A rubber curtain, 370 mm wide and 5 mm thick, hangs on the rear wall of a mower deck. Four M6 hexagon screws in a row, 108 mm apart, hold it. On their own the screw heads would pull through the rubber, so something has to spread their force along its upper edge.

Relative to the screws' line, the curtain's top edge is 12.5 mm higher. The outlet slots behind it begin 16 mm lower, and from there down the rubber must swing freely. The piece sits outside at the very back of the machine, where it is hit by wet clippings and scraped against banks. We build 400 machines a year, one on each.

Clamping evenly between screws 108 mm apart takes a stiff bar, not washers. A flat strip of S235, 3 mm thick, is enough for soft rubber.

It is as long as the curtain, 370 mm, so the outer corners are held too; they lie 23 mm beyond the last screws. Its height is 25 mm, centred on the screws. The top is then flush with the rubber, and the lower edge ends 3.5 mm above the slots, so the curtain bends above them and opens fully.

Laser cutting gives the outline and the four 6.6 mm holes in one pass, with no tool to pay for. The corners have 5 mm radius, so they neither cut the rubber nor catch a hand. Zinc plating protects it, because paint would soon be scraped off here.

The part in FreeCAD (millimetres):

```python
"""Flap strip."""

import FreeCAD as App
import Part
from FreeCAD import Vector

CLEAR = {3: 3.4, 5: 5.5, 6: 6.6, 8: 9, 10: 11, 12: 13.5, 16: 17}
REAR_FLAP = (370, 72)
REAR_FLAP_PITCH = 108
STRIP = (25, 3)
REAR_FLAP_YS = [(k - 1.5) * REAR_FLAP_PITCH for k in range(4)]


def holes(points, d, depth):
    return [Part.makeCylinder(d / 2, depth, Vector(x, y, 0)) for x, y in points]


part = Part.makeBox(REAR_FLAP[0], STRIP[0], STRIP[1], Vector(-REAR_FLAP[0] / 2, -STRIP[0] / 2, 0))
corners = [e for e in part.Edges if abs(e.BoundBox.ZLength - STRIP[1]) < 0.01]
part = part.makeFillet(5, corners)
part = part.cut(holes([(y, 0) for y in REAR_FLAP_YS], CLEAR[6], STRIP[1]))

result = part
Part.show(result)
```
